Datum: shaft axis, x = 0 at the outlet's axis, x positive toward the motor; mm.

- Job: collect clean water from a pump impeller, lead it to the outlet and carry the pump on its plinth.
- Impeller: 160 across, outlet 20 wide at x = 0, eye 90 across, front neck 100 across and starting at x = -37; 2,900 rpm, clockwise seen from the motor; 100 m³/h.
- Inlet DN80 PN16, face x = -100. Outlet DN65 PN16, pointing up, face 180 above the axis.
- Plinth 160 below the axis; four M12 at 212 across, 95 along, centred on x = 0.
- Front wear ring: 108 outside, 11 long, pushed toward the inlet against x = -37.
- Rear cover: 176 spigot with O-ring, x = 20 to 48; 190 collar behind it.
- Motor bracket: 190 spigot, joint at x = 57, eight M10 on 235, straddling the centre lines and reaching 12 past the joint.
- G1/4 plugs for vent and drain.
- 10 bar working, 15 bar test.
- 3,000 a year.

The closed, curved waterway calls for a core, so the casing is sand cast in iron. The scroll's walls are mostly 7 mm.

The scroll widens steadily from the tongue round to the outlet neck, because it collects more water at every degree. The chamber's radius is 86 mm, 6 mm outside the impeller. The tongue ties the two side walls together against the pressure and is the most stressed place. It gets a 3 mm nose and runs into the walls with 16 mm roots. Estimated stress is 181 MPa at 15 bar, still to be proved by the pressure test. Common grey iron of grade 250 breaks at 250 MPa, only 1.4 times that, and without stretching first. So the casing must be cast in ductile iron, EN-GJS-400-15, which yields at 250 MPa and breaks at 400.

The seats for wear ring, cover and bracket all open toward the motor, so one chucking bores them true to each other.

The bolts' lugs stand out from a 229 mm rim and are tapped 14.5 mm deep. Each foot has a 16 mm sole, joined to the scroll by a web, a strut and a 9 mm rib.

The model, in build123d:

```python
"""Volute casing. The near side is -y; angles about the shaft start there and rise over the top (+z)."""

import functools
import math
from build123d import *

SHAFT_HEIGHT = 160
INLET_X, OUTLET_Z = -100, 180
INLET = dict(bore=80, rim=200, circle=160, bolts=8, face=138, gasket=2, raised=3, hub=112, hub_high=6, thread=87.88)
OUTLET = dict(bore=65, rim=185, circle=145, bolts=4, face=122, gasket=2, raised=2, hub=102, hub_high=6, thread=75.18)
FLANGE_RIM = 17
RAISED_FACE = 3
FACE_BLEND = 2.4
FLANGE_HOLE = 18
OUTLET_FLAT_Y = -84
JOINT_X, RIM_D, BLEND = 57, 229, 3
DRUM_X, RIM_FRONT_X, DRUM_R = 8, 24, (92, 106)  # the back wall between scroll and rim
CASING_BOLTS, CASING_CIRCLE, CASING_LUG_R, LUG_BLEND = 8, 235, 12.5, 6
COVER_D, RECESS_D, RECESS_DEPTH, CASING_THREAD = 176, 190, 9, (10, 14.5)
CHAMBER_R, CHAMBER_X, CHAMBER_BLEND = 86, (-17, 20), 8
TONGUE_ANGLE, TONGUE_NOSE_R, TONGUE_ROOT_R = 56, 3, 16
SCROLL_OUT = [(60, 60, 95, 24), (80, 58, 100, 27), (100, 58, 103, 28), (120, 58, 106, 29), (140, 58, 109, 30),
              (160, 58, 112, 31), (180, 58, 115, 32), (200, 58, 118, 33), (220, 58, 121, 34), (240, 58, 124, 35), (260, 59, 128, 36),
              (280, 60, 132, 37), (300, 61, 136, 38), (320, 62, 140, 39), (340, 63, 143, 40), (360, 64, 146, 40.5)]
SCROLL_IN = [(60, 66, 85.5, 13), (80, 66, 91.5, 18), (100, 66, 96, 21), (120, 66, 99, 22), (140, 66, 102, 23),
             (160, 66, 105, 24), (180, 66, 108, 25), (200, 67, 111, 26), (220, 68, 114, 27), (240, 69, 117, 28),
             (260, 70, 121, 29), (280, 71, 125, 30), (300, 72, 129, 31), (320, 73, 133, 32), (340, 74, 136, 33),
             (360, 75, 139, 33.5)]
NECK_OUT = [((-60, 23), (-138, 50), 40.5), ((-47, 46), (-115, 88), 40), ((-24, 68), (-92, 115), 39.5), ((2, 87), (-74, 136), 39),
            ((25, 110), (-61, 152), 39.5), ((38, 138), (-53, 163), 40), ((41, 172), (-48, 172), 40)]
NECK_IN = [((-75, 29), (-131, 48), 32.5), ((-67, 57), (-109, 84), 31), ((-46, 82), (-86, 111), 30.5), ((-18, 99), (-67, 131), 30.5),
           ((9, 114), (-51, 148), 31.5), ((26, 136), (-39, 163), 32), ((32, 160), (-33.5, 175), 32.5),
           ((32.5, 190), (-32.5, 190), 32.5)]
SCROLL_FULLNESS = 2.3
ARROW, ARROW_HIGH = [(-59, 93), (-43, 108), (-46, 113), (-28, 113), (-34, 98), (-37, 102), (-54, 87)], 1.2
FRONT_CONE = [(-60, 48), (-31, 83)]  # x and radius at the inlet neck and at the scroll
SPOKES, SPOKE_WIDE, POCKET_R, POCKET_DEPTH = 6, 21, (53, 77), 4
FOOT_LONG, FOOT_WIDE, FOOT_THICK, FEET_OVER = 125, 66, 16, 280
ANCHOR_ACROSS, ANCHOR_ALONG, ANCHOR_SLOT = 212, 95, 15
LEG_WEB, LEG_STRUT = [(82, 1, -57, 50), (16, 42, -23, 4)], [(135.5, 15, -18, 15), (92, 110, -18, 15)]
WEB_HIGH, STRUT_THICK, STRUT_STEP, LEG_RIB = 12, 15, (-6, 2.5), 9
VENT_Y, VENT_Z, VENT_BOSS_R = -95, 124, 19
DRAIN_FACE_X, DRAIN_Z, DRAIN_BOSS = -42, -115, (44, 30)
PLUG_D = 13.16
PLUG_CORE = 11.8
PLUG_RING, PORT_FACE, PORT_DEPTH, PORT_DRILLED = (13.3, 16, 1.5), 20, 14.5, 38
DRAIN_X = DRAIN_FACE_X - PLUG_RING[2]
PLUG_PORTS = [((0, VENT_Y, VENT_Z), (0, 0, -1)), ((DRAIN_X, 0, DRAIN_Z), (1, 0, 0))]
EYE_D = 90
NECK_D = 100
WEAR_D = 108
WEAR_LONG = 11
WEAR_X = (-37, 20)
TAPS = {2.5: (0.45, 2.05), 4: (0.7, 3.3), 5: (0.8, 4.2), 6: (1, 5), 8: (1.25, 6.8), 10: (1.5, 8.5)}  # pitch, core hole


def polar(radius, angle):
    """(y, z) of a place about the shaft."""
    return -radius * math.cos(math.radians(angle)), radius * math.sin(math.radians(angle))


def straddle(count):
    """Angles of a bolt ring that straddles the centre lines."""
    return [(k + 0.5) * 360 / count for k in range(count)]


def across(x):
    return Plane.YZ.offset(x)


def meridian(angle):
    """The plane through the shaft at that angle: (x, radius)."""
    return Plane.XY.rotated((180 - angle, 0, 0))


def outline(points, plane=Plane.XY):
    """A face through corners (u, v) or (u, v, corner radius)."""
    turning = sum(a[0] * b[1] - a[1] * b[0] for a, b in zip(points, points[1:] + points[:1]))
    with BuildSketch(plane) as sketch:
        Polygon(*[p[:2] for p in (points if turning > 0 else points[::-1])], align=None)
        for p in points:
            if len(p) > 2:
                fillet(sketch.vertices().sort_by_distance((p[0], p[1], 0))[0], p[2])
    return sketch.sketch


def both_sides(points):
    """Half an outline and its mirror image about u = 0."""
    return points + [(-p[0], *p[1:]) for p in reversed(points)]


def oblong(size, radius, u=0, v=0):
    """Corners of a rounded rectangle about (u, v)."""
    return [(u + a * size[0] / 2, v + b * size[1] / 2, radius) for a, b in ((1, -1), (1, 1), (-1, 1), (-1, -1))]


def tapped(at, along, size, depth):
    """The room of a blind tapped hole: thread, two pitches of core hole and the drill's point."""
    pitch, core = TAPS[size]
    end = depth + 2 * pitch
    with BuildPart() as hole:
        revolve(outline([(0, 0), (size / 2, 0), (size / 2, depth), (core / 2, depth), (core / 2, end), (0, end + 0.3 * core)], Plane.XZ), Axis.Z)
    return Plane(at, z_dir=along) * hole.part


def turned(points):
    """A round part about z from its corners (r, z)."""
    with BuildPart() as part:
        revolve(outline(points, Plane.XZ), Axis.Z)
    return part.part


def duct_section(inner, outer, half, fullness):
    """A rounded section of the volute between two points (y, z); fullness 2 is an ellipse."""
    a, b = Vector(0, *inner), Vector(0, *outer)
    points = []
    for k in range(16):
        c, s = math.cos(k * math.pi / 8), math.sin(k * math.pi / 8)
        swell = (abs(c) ** fullness + abs(s) ** fullness) ** (-1 / fullness)
        points.append((a + b) / 2 + ((a - b) / 2 * c + Vector(half * s, 0, 0)) * swell)
    return Wire([Edge.make_spline(points, periodic=True, parameters=list(range(17)))])


def volute(scroll, neck):
    """Scroll and outlet neck, as two lofts that meet on the far side."""
    wires = [duct_section(polar(r0, angle), polar(r1, angle), half, SCROLL_FULLNESS) for angle, r0, r1, half in scroll]
    wires += [duct_section(*row, max(2, SCROLL_FULLNESS - 0.06 * k)) for k, row in enumerate(neck)]
    far = [row[0] for row in scroll].index(200)
    return [Solid.make_loft(wires[:far + 1]), Solid.make_loft(wires[far:])]


def lugged_rim(x):
    """Outline of the joint between casing and bracket."""
    with BuildSketch(across(x)) as rim:
        Circle(RIM_D / 2)
        with PolarLocations(CASING_CIRCLE / 2, CASING_BOLTS, 180 / CASING_BOLTS):
            Circle(CASING_LUG_R)
        fillet([v for v in rim.vertices() if abs(math.hypot(v.X, v.Y) - RIM_D / 2) < 0.01 and abs(v.Y) > 1], LUG_BLEND)
    return rim.sketch


def foot_sole():
    """The far sole, slotted at both ends and drafted from the parting."""
    outer, inner, end = FEET_OVER / 2, FEET_OVER / 2 - FOOT_WIDE, FOOT_LONG / 2
    with BuildPart() as sole:
        with BuildSketch(Plane.XY.offset(-SHAFT_HEIGHT)) as plan:
            add(outline([(0, outer + 1), (-end, outer - 1), (-end, inner), (end, inner), (end, outer - 1)]))
            with Locations((-end, ANCHOR_ACROSS / 2), (end, ANCHOR_ACROSS / 2)):
                SlotCenterToCenter(FOOT_LONG - ANCHOR_ALONG, ANCHOR_SLOT, mode=Mode.SUBTRACT)
            fillet(plan.vertices().group_by(Axis.X)[0] + plan.vertices().group_by(Axis.X)[-1], BLEND)
        extrude(amount=FOOT_THICK)
        fillet(sole.edges().group_by(Axis.Z)[-1], 1.5)
    return sole.part


def leg_web():
    with BuildPart() as web:
        loft([outline(oblong((rear - front, WEB_HIGH), 2, (front + rear) / 2, z + WEB_HIGH / 2 - SHAFT_HEIGHT), Plane.XZ.offset(-y))
              for y, z, front, rear in LEG_WEB], ruled=True)
    return web.part


def leg_strut():
    """Its face steps back in front of the parting."""
    x, step = STRUT_STEP
    with BuildPart() as strut:
        loft([outline([(front, y - STRUT_THICK, BLEND), (rear, y - STRUT_THICK, BLEND), (rear, y, 2), (x + 1.5, y, 2), (x - 1.5, y - step, 5),
                       (front, y - step, 2)], Plane.XY.offset(z - SHAFT_HEIGHT)) for y, z, front, rear in LEG_STRUT], ruled=True)
    return strut.part


def casing_foot():
    """The far sole with its web and strut, which end inside the scroll."""
    with BuildPart() as foot:
        add(foot_sole())
        add(leg_strut())
        fillet(foot.edges(Select.NEW), BLEND)
        add(leg_web())
        fillet(foot.edges(Select.NEW), BLEND)
    return foot.part


def leg_rib():
    """Its edges lie inside web, sole, strut and scroll."""
    web = [(y, z + WEB_HIGH / 2) for y, z, *_ in reversed(LEG_WEB)]
    strut = [(y - STRUT_THICK / 2, z) for y, z, *_ in LEG_STRUT]
    with BuildPart() as rib:
        extrude(outline(web + strut, Plane.YZ.shift_origin((0, 0, -SHAFT_HEIGHT))), LEG_RIB / 2, both=True)
    return rib.part


def drain_boss():
    with BuildPart() as boss:
        with BuildSketch(across(DRAIN_FACE_X)):
            with Locations((0, DRAIN_Z)):
                RectangleRounded(*DRAIN_BOSS, 3)
        extrude(amount=-DRAIN_FACE_X)
        fillet(boss.edges().group_by(Axis.X)[-1], 2.5)
        fillet(boss.edges().group_by(Axis.X)[0], 1)
    return boss.part


def casing_drum():
    """The back wall and the rim with the bolts' lugs; it starts inside the scroll."""
    (inner, outer), reach = DRUM_R, CASING_CIRCLE / 2 + CASING_LUG_R + 5
    with BuildPart() as drum:
        revolve(outline([(DRUM_X, 0), (DRUM_X, inner), (RIM_FRONT_X, outer, 8), (RIM_FRONT_X + 1, reach), (JOINT_X, reach), (JOINT_X, 0)]), Axis.X)
        extrude(lugged_rim(JOINT_X), -JOINT_X, mode=Mode.INTERSECT)
        fillet(drum.faces().sort_by_distance((RIM_FRONT_X, 0, RIM_D / 2 - 1))[0].outer_wire().edges(), 4)
    return drum.part


def cone_pocket():
    """The hollow between two spokes of the front cone, on the far side."""
    neck, scroll = [Vector(*corner) for corner in FRONT_CONE]
    slope = Plane(neck, x_dir=scroll - neck, z_dir=(0, 0, -1))  # u runs up the cone, v into the wall
    start, end = [(r - neck.Y) / slope.x_dir.Y for r in POCKET_R]
    apex = SPOKE_WIDE / 2 / math.sin(math.pi / SPOKES)
    with BuildPart() as pocket:
        revolve(outline([(start, -3), (end, -3), (end - 1, POCKET_DEPTH, BLEND), (start + 1, POCKET_DEPTH, BLEND)], slope), Axis.X)
        sector = outline([(0, 0), *[polar(-2 * scroll.Y, side * 180 / SPOKES) for side in (-1, 1)]], Plane.YZ.shift_origin((0, apex, 0)))
        extrude(sector, INLET_X, mode=Mode.INTERSECT)
        mouth = pocket.faces().sort_by_distance(slope.from_local_coords(((start + end) / 2, -3, 0)))[0]
        fillet([edge for flank in pocket.faces().filter_by(GeomType.PLANE) for edge in flank.edges() if edge not in mouth.edges()], 2.2)
    return pocket.part


def flange_profile(port):
    """Corners (depth, radius) of a casing's flange, from the middle of its face to the back of its rim."""
    face, rim = port["face"] / 2, port["rim"] / 2
    return [(0, 0), (0, face), (RAISED_FACE, face, FACE_BLEND), (RAISED_FACE, rim, 1), (RAISED_FACE + FLANGE_RIM, rim, 2)]


def outlet_flange():
    """With a flat on its near side."""
    with BuildPart() as flange:
        add(turned([(r, OUTLET_Z - depth, *blend) for depth, r, *blend in flange_profile(OUTLET) + [(RAISED_FACE + FLANGE_RIM, 0)]]))
        flat = both_sides([(60, OUTLET_FLAT_Y + 2), (60, -OUTLET["rim"])]) + [(0, OUTLET_FLAT_Y)]
        extrude(outline(flat), OUTLET_Z, mode=Mode.SUBTRACT)
    return flange.part


@functools.cache
def casing_body():
    """The casing's outside, without waterways and holes."""
    (start, scroll), (neck, cone), foot, pocket = volute(SCROLL_OUT, NECK_OUT), FRONT_CONE, casing_foot(), cone_pocket()
    with BuildPart() as body:
        add(start)
        add(scroll)
        fillet(body.edges(Select.NEW), 5)
        add([foot, foot.mirror(Plane.XZ)])
        fillet(body.edges(Select.NEW), 4)
        add([leg_rib(), leg_rib().mirror(Plane.XZ)])
        fillet(body.edges(Select.NEW), 2.5)
        # bosses of drain and vent
        add(drain_boss())
        fillet(body.edges(Select.NEW), BLEND)
        with Locations((0, VENT_Y, 0)):
            add(turned([(0, 70), (VENT_BOSS_R + 1.5, 70), (VENT_BOSS_R, VENT_Z, 2), (0, VENT_Z)]))
        fillet(body.edges(Select.NEW), 7)
        add(casing_drum())
        fillet(body.edges(Select.NEW).filter_by_position(Axis.X, RIM_FRONT_X / 2, JOINT_X), 2.5)
        # inlet flange, neck and front cone
        flange = [(INLET_X + depth, *rest) for depth, *rest in flange_profile(INLET)]
        revolve(outline([*flange, (flange[-1][0], neck[1], 6), (*neck, 10), (*cone, 6), (-14, CHAMBER_R), (14, CHAMBER_R), (14, 0)]), Axis.X)
        fillet(body.edges(Select.NEW), BLEND)
        add([pocket.rotate(Axis.X, k * 360 / SPOKES) for k in range(SPOKES)], mode=Mode.SUBTRACT)
        add(outlet_flange())
        fillet(body.edges(Select.NEW), 4)
        # cast arrow that shows the way of turning
        arrow = extrude(outline(ARROW, across(-25)), -25, mode=Mode.PRIVATE)
        add(arrow & scroll.moved(Pos(-ARROW_HIGH, 0, 0)))
    return body.part


@functools.cache
def waterway():
    """The room that the casing's sand core leaves: inlet, chamber, scroll and neck."""
    front, back = CHAMBER_X
    # the throat opens fully up to the tongue, which ties the side walls together and runs into them with round roots
    with BuildPart() as throat:
        revolve(outline([(front + 1, 70), (front + 1, 104), (back, 104), (back, 70)], meridian(TONGUE_ANGLE)), Axis.X, TONGUE_ANGLE)
        fillet(throat.edges().filter_by(Axis((0, 0, 0), (0, *polar(1, TONGUE_ANGLE)))), TONGUE_ROOT_R)
    with BuildPart() as room:
        revolve(outline([(INLET_X - 1, 0), (INLET_X - 1, INLET["bore"] / 2), (-62, INLET["bore"] / 2), (WEAR_X[0] - 3, EYE_D / 2),
                         (WEAR_X[0] + WEAR_LONG, EYE_D / 2), (WEAR_X[0] + WEAR_LONG, WEAR_D / 2 + 5), (front, CHAMBER_R, CHAMBER_BLEND),
                         (back, CHAMBER_R), (back, 0)]), Axis.X)
        add(volute(SCROLL_IN, NECK_IN))
        add(throat.part)
        fillet(room.edges(Select.NEW), TONGUE_NOSE_R)
    return room.part


def casing_seats():
    """Corners of the seats of wear ring, cover and bracket, which are bored in one chucking."""
    ring_floor, step, recess = WEAR_X[0], CHAMBER_X[1] - 2, JOINT_X - RECESS_DEPTH
    return [(ring_floor - 2, NECK_D / 2 + 1.5), (ring_floor, NECK_D / 2 + 1.5), (ring_floor, WEAR_D / 2), (step - 4, WEAR_D / 2),
            (step - 4, CHAMBER_R - 1), (step, COVER_D / 2), (recess - 2, COVER_D / 2), (recess, COVER_D / 2 + 0.8), (recess, RECESS_D / 2),
            (JOINT_X, RECESS_D / 2)]


seats = casing_seats()
with BuildPart() as casing:
    add(casing_body())
    add(waterway(), mode=Mode.SUBTRACT)
    revolve(outline([(seats[0][0], 0), *seats, (JOINT_X, 0)]), Axis.X, mode=Mode.SUBTRACT)
    for port, plane in ((INLET, across(INLET_X)), (OUTLET, Plane((0, 0, OUTLET_Z), x_dir=(1, 0, 0), z_dir=(0, 0, -1)))):
        with BuildSketch(plane):
            with PolarLocations(port["circle"] / 2, port["bolts"], 180 / port["bolts"]):
                Circle(FLANGE_HOLE / 2)
        extrude(amount=RAISED_FACE + FLANGE_RIM, mode=Mode.SUBTRACT)
    add([tapped((JOINT_X, *polar(CASING_CIRCLE / 2, a)), (-1, 0, 0), *CASING_THREAD) for a in straddle(CASING_BOLTS)], mode=Mode.SUBTRACT)
    # G1/4 ports, spot-faced for their sealing rings
    for mouth, way in PLUG_PORTS:
        with Locations(Plane(mouth, z_dir=way)):
            add(turned([(0, -8), (PORT_FACE / 2, -8), (PORT_FACE / 2, PLUG_RING[2]), (PLUG_D / 2, PLUG_RING[2]), (PLUG_D / 2, PORT_DEPTH),
                        (PLUG_CORE / 2, PORT_DEPTH), (PLUG_CORE / 2, PORT_DRILLED), (0, PORT_DRILLED)]), mode=Mode.SUBTRACT)

result = casing.part
```
